- Returns the sliding frame of a hand gripper. Four work side by side, 21 mm apart, and together should take 80 to 130 N at full squeeze.
- It joins two parallel steel rods, 4 mm and 3 mm thick. Their axes are 32 mm apart at rest and 57 mm at full squeeze.
- Both rods are already fixed at both ends when the spring is fitted.
- Behind the 4 mm rod there is 3.5 mm of free space, in a notch 7 mm wide that runs 7.5 mm toward the other rod. Behind the 3 mm rod there is 4 mm, in a notch 8 mm wide.
- Beyond the notches it may be up to 18 mm across.
- It must still pull lightly at rest.
- Indoors, near sweaty hands; 400,000 a year.

A closed loop cannot get onto a rod that is fixed at both ends, so each end is an open hook. Its mean radius is 2.8 mm: it clears the 4 mm rod by 0.25 mm a side and is small enough to pass through the space behind it.

The body is 12 mm across, in 1.1 mm spring wire with 12 working turns. That gives 81,500 x 1.1⁴ / (8 x 10.9³ x 12) = 0.96 N/mm. Its coils are wound touching, which usually leaves 3 to 5 N of initial tension in them. Made 1.5 mm shorter than its place, the spring adds 1.4 N to that at rest and 25 N at full squeeze. It thus pulls about 4 to 6 N at rest and 28 to 30 N at full squeeze, so four take 114 to 122 N. The coils then bear up to about 630 MPa, modest for this wire.

Each end coil curls inward for half a turn to a straight shank. This centres the hook on the pull and keeps the wide body out of the notches. A wire former makes it in one run; it is then stress-relieved, plated and baked.

The model, in CadQuery:

```python
"""Gripper spring."""

from math import atan2, cos, degrees, radians, sin, sqrt
import cadquery as cq

ANCHOR_D = 4
SLIDER_Y = -32
ROD_D = 3
GRIPPER_D = 12
GRIPPER_WIRE, GRIPPER_TURNS, GRIPPER_PRELOAD = 1.1, 12, 1.5
HOOK_R = 2.8  # its hooks are small enough to pass between each rod and the back of its notch
GRIPPER_L = (ANCHOR_D + ROD_D) / 2 + GRIPPER_WIRE - SLIDER_Y
GRIPPER_FREE = GRIPPER_L - GRIPPER_PRELOAD
GRIPPER_R, HOOK_ELBOW_R = (GRIPPER_D - GRIPPER_WIRE) / 2, 2 * GRIPPER_WIRE
CURL_TIP_R = sqrt(HOOK_R ** 2 - HOOK_ELBOW_R ** 2)
HOOK_LAG = degrees(atan2(HOOK_ELBOW_R, CURL_TIP_R))
COILS_L = (GRIPPER_TURNS + 1 - HOOK_LAG / 180) * GRIPPER_WIRE
CURL_Z, SHANK_L = (GRIPPER_L - COILS_L) / 2, (GRIPPER_FREE - COILS_L) / 2 - HOOK_ELBOW_R - HOOK_R

hook_z = CURL_Z - HOOK_ELBOW_R - SHANK_L

# A small open hook, its shank, and the half turn by which the end coil curls in to it
lag = cq.Vector(cos(radians(HOOK_LAG)), sin(radians(HOOK_LAG)), 0)
curl_tip = lag * CURL_TIP_R + cq.Vector(0, 0, CURL_Z)
curl_end = lag * -GRIPPER_R + cq.Vector(0, 0, CURL_Z)
hook = cq.Edge.makeThreePointArc(
    cq.Vector(-HOOK_R, 0, hook_z), cq.Vector(0, 0, hook_z - HOOK_R), cq.Vector(HOOK_R, 0, hook_z)
)
shank = cq.Edge.makeLine(cq.Vector(HOOK_R, 0, hook_z), cq.Vector(HOOK_R, 0, hook_z + SHANK_L))
elbow = cq.Edge.makeTangentArc(shank.endPoint(), cq.Vector(0, 0, 1), curl_tip)
curl = cq.Edge.makeTangentArc(curl_tip, cq.Vector(-lag.y, lag.x, 0), curl_end)
end = (
    cq.Workplane("XY", origin=(-HOOK_R, 0, hook_z))
    .circle(GRIPPER_WIRE / 2)
    .sweep(cq.Wire.assembleEdges([hook, shank, elbow, curl]))
)

coils_z = CURL_Z + GRIPPER_WIRE / 4
spring = (
    cq.Workplane("XY", origin=(0, 0, coils_z))
    .circle(GRIPPER_D / 2)
    .circle(GRIPPER_D / 2 - GRIPPER_WIRE)
    .extrude(GRIPPER_L - 2 * coils_z)
    .union(end)
    .union(end.rotate((0, 0, GRIPPER_L / 2), (1, 0, GRIPPER_L / 2), 180))
)

result = spring
```
